Each gripper has two jaws that carry the customer's tooling and travel 7 mm on balls. Datum: mid-height of the guide, above the drive pin, jaw open; X outward, Z up.

- Rail faces at Y ±6.6. Balls of 4 mm at Y ±6.3, Z ±4.8, four a row, fed in from outside, rolling between X -6.4 and 9.5 of the jaw.
- Drive pin 3.5 x 11.8 at Z -0.5, straddled by a lever fork 4.9 thick and 10 wide that enters from below, up to Z 2.2, and swings 29 degrees.
- Floor at Z -8.5; outer end at most X 11.8.
- A 1 mm end cap on the outer end keeps the balls in. Two M2.5 screws hold it, at Z 6.3 and -2.7, and reach 3 mm into the jaw.
- Closed, a fixed 5 mm screw lies at X -13.25, Z 0, and a 1 mm cover plate at Z 7.5 reaches to X -4.8. The jaw is lowered past that plate.
- Tooling: two M5, 12 apart, 3 mm dowel midway.
- Loads: 235 N at the tip; 440 N a ball.
- 3,000 a year.

The ball load calls for hard raceways, so the jaw is 420 stainless: milled from flat bar, hardened, then ground on raceways, sides, finger faces and pin hole. The four raceways have a 2.1 mm radius and open in funnels at the outer end for feeding.

The fork enters a blind pocket, 17.2 x 5.4 mm and 11 deep. It leaves 1.6 mm of wall to the raceways. The drive pin presses into a ground hole across it.

The inner end is relieved with a 3 mm radius round the fixed screw and slit 1.4 mm high for the cover plate. Below the slit it is set back 1.6 mm, so the jaw can be lowered past the plate.

The finger is 10 x 12 mm and 25 long. At the lower M5 thread, 235 N at the tip gives 235 x 18 / 117 = 36 MPa.

The model, in CadQuery:

```python
"""Jaw."""

import math
import cadquery as cq

STROKE = 7                                  # of each jaw
EDGE = 0.3                                  # edge break and lead-in
THREAD_EDGE = 0.2                           # countersink beyond a thread's major diameter
DRILL_POINT = 140
TAP_DRILL = {2.5: 2.05, 5: 4.2, 6: 5}
HEAD_W = 66
GUIDE_Z = 67                                # middle of the rails and cross screw
SEAT_H = 15
PIVOT_X = 17.25
PIVOT_Z = 53
JAW_PIN_D = 3.5
FORK_ARM, FORK_OUT = 13.5, 3                # the open jaw's pin lies so far above and outside the pivot
BALL_D = 4
ROW_PITCH = 9.6
JAW_W, GUIDE_GAP = 12, 0.6                  # gap between jaw and rail
RACE_R, RACE_MOUTH = 2.1, 4.4               # the shoulders flare at 45 degrees
RACE_LEAD_R, RACE_LEAD_OUT = 2.5, 0.5       # a ball-milled funnel where the balls are fed in
RACE_SHIFT = (RACE_R - BALL_D / 2) / math.sqrt(2)  # of a raceway's axis from the balls' centres, across and in height
RACE_STAND_OFF = GUIDE_GAP / 2 + RACE_SHIFT  # of that axis from the face
JAW_RACE_Z = ROW_PITCH / 2 - RACE_SHIFT
RAIL_PLAY = 0.04                            # the rails' slip fit in height in the gripper's body: 0.01 to 0.07 over a lot
RAIL_H = SEAT_H - RAIL_PLAY
OPEN_GAP, FINGER_T, FINGER_L, FINGER_ROOT_R = 33.3, 10, 25, 1
FINGER_M, FINGER_DOWEL_D, FINGER_PITCH = 5, 3, 6  # tooling face: 2 x M5 and a 3 H9 dowel hole
JAW_TOP, JAW_BOTTOM, JAW_BEVEL = 10.7, -7.8, 1
CLOSED_GAP, HEEL_R = 0.6, 3                 # between the closed jaws' bases; relief round the cross screw
FORK_POCKET_L, FORK_POCKET_W, FORK_POCKET_DEPTH, FORK_POCKET_R = 17.2, 5.4, 11, 0.5
JAW_PIN_HOLE = JAW_PIN_D - 0.015            # ground press fit; the rails also keep the pin in
SHEET_T = 1                                 # end caps and cover plate
SLIT_W, SLIT_DEPTH, SLIT_UNDER = 1.4, 8.8, 0.25  # for the cover plate
SLIT_SET_BACK = 1.6                         # under the slit, so that the jaw is lowered past the cover plate
JAW_X, JAW_PIN_Z = PIVOT_X + FORK_OUT, PIVOT_Z + FORK_ARM - GUIDE_Z  # jaws open
JAW_OUT = HEAD_W / 2 - SHEET_T - JAW_X
JAW_MID = STROKE - JAW_X                    # the gripper's centre line when closed
JAW_IN = JAW_MID + CLOSED_GAP / 2
FINGER_IN = OPEN_GAP / 2 - JAW_X
FINGER_OUT, FINGER_TOP = FINGER_IN + FINGER_T, JAW_TOP + FINGER_L
FINGER_DOWEL_Z = FINGER_TOP - 2 * FINGER_PITCH
SLIT_Z = (RAIL_H + SLIT_W) / 2 - SLIT_UNDER
CAP_SCREW_M = 2.5
CAP_SCREW_Z = (6.3, -2.7)
CAP_THREAD, CAP_DRILLED = 4.2, 5.5


def chamfered_hole(body, plane, points, d, depth, edge=EDGE):
    """Flat-ended holes with a lead-in, at the plane's points."""
    return body.copyWorkplane(cq.Workplane(plane)).pushPoints(points).cskHole(d, d + 2 * edge, 90, depth)


def tapped_hole(m, thread, drilled):
    """The void of a tapped hole with the drill's point, going in along -x from the origin."""
    r = TAP_DRILL[m] / 2
    point = r / math.tan(math.radians(DRILL_POINT / 2))
    return (
        cq.Workplane("XZ")
        .polyline([(0, 0), (0, m / 2 + THREAD_EDGE), (-THREAD_EDGE, m / 2), (-thread, m / 2),
                   (-thread, r), (-drilled, r), (-drilled - point, 0)])
        .close()
        .revolve(360, (0, 0, 0), (1, 0, 0))
    )


def ball_track():
    """A raceway's section about its axis, with flared shoulders; the face may lie to either side in x."""
    flare, reach = RACE_MOUTH / 2 + RACE_STAND_OFF, RACE_R / 2
    return (
        cq.Sketch()
        .circle(RACE_R)
        .polygon([(0, -flare), (reach, reach - flare), (reach, flare - reach), (0, flare),
                  (-reach, flare - reach), (-reach, reach - flare), (0, -flare)])
        .clean()
    )


# Base and finger
jaw = (
    cq.Workplane("XZ")
    .moveTo(JAW_IN, JAW_BOTTOM)
    .lineTo(JAW_OUT, JAW_BOTTOM)
    .lineTo(JAW_OUT, JAW_TOP)
    .lineTo(FINGER_OUT + FINGER_ROOT_R, JAW_TOP)
    .tangentArcPoint((-FINGER_ROOT_R, FINGER_ROOT_R))
    .lineTo(FINGER_OUT, FINGER_TOP)
    .lineTo(FINGER_IN, FINGER_TOP)
    .lineTo(FINGER_IN, JAW_TOP + FINGER_ROOT_R)
    .tangentArcPoint((-FINGER_ROOT_R, -FINGER_ROOT_R))
    .lineTo(JAW_IN, JAW_TOP)
    .close()
    .extrude(JAW_W / 2, both=True)
    .edges("<Y or >Y or >Z")
    .filter(lambda e: e.Center().z > SLIT_Z and JAW_IN + EDGE < e.Center().x < JAW_OUT - EDGE)
    .chamfer(EDGE)
)

# Inner end: bevel, slit and set-back for the cover plate, relief round the cross screw
inner_end = (
    cq.Workplane("XZ")
    .moveTo(JAW_IN, JAW_TOP)
    .polygon(4, 2 * JAW_BEVEL)
    .extrude(JAW_W, both=True)
    .moveTo(JAW_IN, SLIT_Z)
    .rect(2 * SLIT_DEPTH, SLIT_W)
    .extrude(JAW_W, both=True)
    .moveTo(JAW_IN, (SLIT_Z + JAW_BOTTOM) / 2)
    .rect(2 * SLIT_SET_BACK, SLIT_Z - JAW_BOTTOM)
    .extrude(JAW_W, both=True)
    .moveTo(JAW_MID - HEEL_R, JAW_BOTTOM)
    .lineTo(JAW_MID - HEEL_R, 0)
    .threePointArc((JAW_MID, HEEL_R), (JAW_MID + HEEL_R, 0))
    .lineTo(JAW_MID + HEEL_R, JAW_BOTTOM)
    .close()
    .extrude(JAW_W, both=True)
)
jaw = jaw.cut(inner_end)

# Four raceways, with funnels at the outer end
track = cq.Workplane("YZ").placeSketch(ball_track()).extrude(HEAD_W / 2, both=True)
funnel = cq.Workplane("XY").sphere(RACE_LEAD_R)
race_y = JAW_W / 2 + RACE_STAND_OFF
for y in (-race_y, race_y):
    for z in (-JAW_RACE_Z, JAW_RACE_Z):
        jaw = jaw.cut(track.translate((0, y, z)))
        jaw = jaw.cut(funnel.translate((JAW_OUT + RACE_LEAD_OUT, y, z)))

# Pocket for the lever's fork, and the drive pin across it
pocket = (
    cq.Workplane("XY", origin=(0, 0, JAW_BOTTOM))
    .slot2D(FORK_POCKET_L, FORK_POCKET_W)
    .extrude(FORK_POCKET_DEPTH)
    .faces(">Z")
    .edges()
    .fillet(FORK_POCKET_R)
)
mouth = cq.selectors.BoxSelector(
    (-FORK_POCKET_L / 2 - EDGE, -FORK_POCKET_W / 2 - EDGE, JAW_BOTTOM - EDGE),
    (FORK_POCKET_L / 2 + EDGE, FORK_POCKET_W / 2 + EDGE, JAW_BOTTOM + EDGE),
)
jaw = jaw.cut(pocket).faces("<Z").edges(mouth).chamfer(EDGE)
for plane in (cq.Plane.named("XZ", (0, -JAW_W / 2, JAW_PIN_Z)), cq.Plane.named("ZX", (0, JAW_W / 2, JAW_PIN_Z))):
    jaw = chamfered_hole(jaw, plane, [(0, 0)], JAW_PIN_HOLE, JAW_W / 2, THREAD_EDGE)

# Tooling holes through the finger
for face in (
    cq.Plane((FINGER_OUT, 0, FINGER_DOWEL_Z), (0, 1, 0), (1, 0, 0)),
    cq.Plane((FINGER_IN, 0, FINGER_DOWEL_Z), (0, -1, 0), (-1, 0, 0)),
):
    jaw = chamfered_hole(jaw, face, [(0, 0)], FINGER_DOWEL_D, FINGER_T)
    jaw = chamfered_hole(jaw, face, [(0, -FINGER_PITCH), (0, FINGER_PITCH)], FINGER_M, FINGER_T, THREAD_EDGE)

# End cap screws
cap_screw = tapped_hole(CAP_SCREW_M, CAP_THREAD, CAP_DRILLED)
for z in CAP_SCREW_Z:
    jaw = jaw.cut(cap_screw.translate((JAW_OUT, 0, z)))

result = jaw
```
